Needed: the axle that joins a floor robot's drive wheel to its last gear, 60,000 a year. Datum: wheel-side face of the first bearing, z toward the gear, in mm.

- Two 686 bearings, bore 6, width 5: z 0 to 5 and z 12.4 to 17.4.
- Plastic wheel hub: blind bore 4.95, from z 0 to −9.5.
- Plastic gear: bore 4.95, from z 17.4 to 22.8; a cover lies at z 23.3.
- Wheel load 19 N at z −2, with 10 N sideways at the tyre, 35 from the axis.
- Torque up to 0.6 N m from gear to wheel; neither may slip.
- Damp floors, no upkeep.

The middle is 6 mm thick and 17.4 long, exactly across the outer faces of the two bearings. Hub and gear are pushed on until they meet those faces, so no clips or spacers are needed.

Both ends are 5 mm. At the wheel-side shoulder the moment is 19 x 2 + 10 x 35 = 388 N mm, which gives 32 MPa; 0.6 N m of torque adds 24 MPa in shear. Mild C10C, hardened by cold forming, bears that easily.

At this volume the blank is headed: both ends are extruded from wire and then knurled, because a smooth press in plastic would creep and slip. Only the bearing seats are ground. Chamfers of 0.3 and 0.4 mm lead bearings, hub and gear on. The finish is blackened, which adds almost nothing to the fits. By itself it hardly keeps rust off, so for damp floors it is sealed with a dry wax; oil can crack some plastics under a press fit.

The ends stop 0.5 mm short of the hub's bore bottom and of the cover.

CAD program (CadQuery, mm):

```python
"""Axle. The brief's datum lies at z = -8 here; z runs the same way, toward the gear."""

import cadquery as cq

TRACK = 230
TYRE_W = 18
ARM_X = 125
PLANE_3 = 9.8
AXLE_D = 6
AXLE_END = 5
AXLE_BEARINGS = (-8, 4.4)
BEARING_686 = (6, 8.2, 13, 5)

TYRE_OUT = TRACK / 2 + TYRE_W / 2 - ARM_X
TYRE_IN = TYRE_OUT - TYRE_W
AXLE_Z = (TYRE_IN + 2, AXLE_BEARINGS[0], AXLE_BEARINGS[1] + BEARING_686[3], PLANE_3 + 5)


def axle_profile():
    (a, b, c, d), r, end = AXLE_Z, AXLE_D / 2, AXLE_END / 2
    return [(0, a), (end - 0.4, a), (end, a + 0.4), (end, b), (r - 0.3, b), (r, b + 0.3), (r, c - 0.3), (r - 0.3, c), (end, c), (end, d - 0.4), (end - 0.4, d), (0, d)]


def make_axle():
    # both ends are drawn smooth; their knurls are not modelled
    return cq.Workplane("XZ").polyline(axle_profile()).close().revolve(360, (0, 0, 0), (0, 1, 0))


result = make_axle()
```
